- Slides under a syringe pump's deck and carries the pusher that empties the syringe.
- Datum: pusher axis (x, right positive), lead-screw axis (y, z), mm.
- It runs 90 mm between two blocks 134 mm apart, stopping with x 0 at 36 from the left block and 8 from the right.
- Guides: 6 mm rods at y ±11, z 0, with bought bushes 8 outside, 6 long.
- Screw: M6x1 stainless, 139 between bearings.
- Half nut at x 0: 11.94 x 9.94, corner radius 3.3, z -6.5 to 10.5. It pulls with 89 N, must not turn, and drops 1.8 to release. A spring in the pusher presses it up against the screw with 42 N.
- Pusher tongue: 7 wide, bottom at z 11, two 2.5 mm cross pins at x ±5.25, z 14.5. It takes 70 N at z 51.
- Room: z -16.5 to 19; only to z 7 within 18 of the left block.
- Pump under 1.2 kg; 300 yearly.

The 70 N acts 51 mm above the rods, so the carriage wants to tip. Travel leaves 134 - 90 = 44 mm for its length, and I use all of it. The bushes then stand 38 mm apart and carry 70 x 51 / 38 = 94 N at each end.

Most of that length trails to the left as a low tail, 1 mm under the obstruction by the left block. Only a 16 mm wide crown at the right rises to the pusher's tongue, which sits in a 7.05 mm channel.

The half nut slides in a 12 x 10 mm pocket with 0.06 mm of play, and the flats keep it from turning.

Its spring would bend the screw by 42 x 139³ / (48 x 193,000 x 25) = 0.49 mm, most of the thread's depth. A 10 mm seat therefore holds a plain bush on the screw, 2 mm from the pocket. The bore is 10.5 mm up to that seat, so the bush is pressed only over its last 6 mm.

Milled 6061 keeps the mass to a third of steel's. All bush bores are cut from one end, to stay parallel.

CAD program (CadQuery, mm):

```python
"""Carriage."""

import cadquery as cq

SCREW_Z = 21
GUIDE_Y = (-11, 11)
BUSH_D = 8
BUSH_L = 6
CARRIAGE_X, CARRIAGE_W, CARRIAGE_Z, CROWN_X, CROWN_W, CROWN_Z = (-36, 8), 34, (-8, 18), -12, 16, 6  # x from the pusher's axis, z from the screw's
SCREW_PASS = 7
CHANNEL_W = 7.05
TONGUE_H = 11
STEADY_X, STEADY_D, STEADY_RELIEF = -14, 10, 10.5  # the bush that backs the screw against the nut's spring
CROSS_X, CROSS_Z = (-5.25, 5.25), 14.5
POCKET_L = 12
POCKET_W = 10
POCKET_R = 3.3
PUSHER_Z = 43
PIN_D = 2.5

length = CARRIAGE_X[1] - CARRIAGE_X[0]

crown = (
    cq.Workplane("XY", origin=(CROWN_X, 0, CARRIAGE_Z[0]))
    .box(CARRIAGE_X[1] - CROWN_X, CROWN_W, CARRIAGE_Z[1] - CARRIAGE_Z[0], centered=(False, True, False))
)
channel = (
    cq.Workplane("YZ", origin=(CARRIAGE_X[0], 0, PUSHER_Z - SCREW_Z))
    .rect(CHANNEL_W, 2 * TONGUE_H)
    .extrude(length)
)
pocket = (
    cq.Workplane("XY")
    .box(POCKET_L, POCKET_W, 2 * CARRIAGE_Z[1])
    .edges("|Z")
    .fillet(POCKET_R)
)
cross_pins = (
    cq.Workplane("XZ")
    .pushPoints([(x, CROSS_Z) for x in CROSS_X])
    .circle(PIN_D / 2)
    .extrude(CARRIAGE_W, both=True)
)

carriage = (
    cq.Workplane("XY", origin=(CARRIAGE_X[0], 0, CARRIAGE_Z[0]))
    .box(length, CARRIAGE_W, CROWN_Z - CARRIAGE_Z[0], centered=(False, True, False))
    .union(crown)
    .cut(channel)
    .faces("<X")
    .workplane(origin=(0, 0, 0))
    .hole(SCREW_PASS)
    .faces("<X")
    .workplane(origin=(0, 0, 0))
    .pushPoints([(y, 0) for y in GUIDE_Y])
    .hole(BUSH_D)
    .cut(pocket)
    .faces("<X")
    .workplane(origin=(0, 0, 0))
    .cboreHole(STEADY_D, STEADY_RELIEF, STEADY_X - CARRIAGE_X[0], STEADY_X + BUSH_L - CARRIAGE_X[0])
    .cut(cross_pins)
)

result = carriage
```
